- Headed pin that holds the bar of an airlock door. The same pin serves as the bar's pivot and, at the other end, as its catch.
- It stands on the flat top of a 32 mm stud, which has an M12 thread 21 mm deep.
- The bar is 30 mm thick and needs 0.5 mm of play between stud and head.
- As pivot, it runs in a sintered bush of 16 mm bore and 22 mm outside, as long as the bar is thick. As catch, it sits in an open slot 18 mm wide, into which the bar swings sideways.
- The door can push the bar outward with 11.3 kN, shared by two pins. They stand 444 mm apart and the door pushes midway between them, so the bar bows and its ends tilt by about 0.3°. The pivot also takes about 470 N sideways from spring and weight.
- It is fitted last, from the front, with the bar in place, and must not unscrew as the door swings.
- Argon, nitrogen or lab air; 10 to 40 °C.
- Four in each glove box, 600 a year.

One pin for both jobs means one setting on the lathe. It is turned from 17-4PH stainless bar already in condition H1150, which needs no heat treatment afterwards and no paint, so the running surface stays true. 304 would be too weak here, as the sum below shows.

The shank is 15.95 mm, a running fit in the 16 mm bush, and 30.5 mm long under the head, which gives the 30 mm bar its play. Its end seats on the stud round the M12 thread, so the length is set by metal and not by how far the pin is screwed in. The thread is 18 mm long, in a hole of 21.

Half of 11.3 kN pulls on each pin. The bowed bar bears on the inner edge of the head's flat, up to 13.5 mm off the axis, and this tilts the pin about its seat's edge, as the side load does. The smallest section, the thread's 9.4 mm run-out groove, can see (5650 + 5650 x 13.5 / 8 + 470 x 15.5 / 8) / 69 mm² = 233 MPa. Bending raises this on the groove's far side, which lies 12.7 mm from the edge that the pin tilts about, against 8 for the groove's middle: 233 x 12.7 / 8 = 370 MPa at most. 304 yields at about 210, so it would be too weak by a tenth even before the bending is counted. 17-4PH in condition H1150 yields at about 725, nearly twice the 370.

The head is 32 mm across and 10 thick. A 2.5 mm chamfer under its rim guides the bar in, and the 27 mm of flat left still overlaps the 18 mm slot by 4.5 mm a side.

A 3 mm slot across the head takes a screwdriver from the front. Thread-locker keeps the pin from turning with the bush.

CAD program (CadQuery, mm):

```python
"""Bar pin, of 17-4PH stainless steel in condition H1150."""

from math import ceil
import cadquery as cq

STUD_D = 32
LEAD_IN = 2.5
PIN_D, PIN_HEAD, PIN_SLOT, PIN_THREAD_L, BAR_PLAY = 15.95, 10, 3, 18, 0.5
BAR_T = 30
COARSE = {3: 0.5, 4: 0.7, 5: 0.8, 6: 1, 8: 1.25, 12: 1.75}


def relief(d, pitch):
    """Diameter and width of the groove that a thread runs out in."""
    return d - min(1.5 * pitch, pitch + 1), ceil(1.5 * pitch)


def screw_end(d, length):
    """A male thread from a shoulder at z = 0 downward."""
    pitch = COARSE[d]
    (neck, width), lead = relief(d, pitch), 0.7 * pitch
    return (
        cq.Workplane("XZ")
        .polyline([(0, 0), (neck / 2, 0), (neck / 2, -width), (d / 2, -width), (d / 2, lead - length), (d / 2 - lead, -length), (0, -length)])
        .close()
        .revolve(360, (0, 0), (0, 1))
    )


top = BAR_PLAY + BAR_T + PIN_HEAD
head = (
    cq.Workplane("XY", origin=(0, 0, top - PIN_HEAD))
    .circle(STUD_D / 2)
    .extrude(PIN_HEAD)
    .faces(">Z").edges().chamfer(1.5)
    .faces("<Z").edges().chamfer(LEAD_IN)
)
shank = cq.Workplane("XY").circle(PIN_D / 2).extrude(top)
slot = (
    cq.Workplane("XY", origin=(0, 0, top - PIN_SLOT))
    .box(PIN_SLOT, 2 * STUD_D, PIN_SLOT, centered=(True, True, False))
)

result = head.union(shank).union(screw_end(12, PIN_THREAD_L)).cut(slot)
```
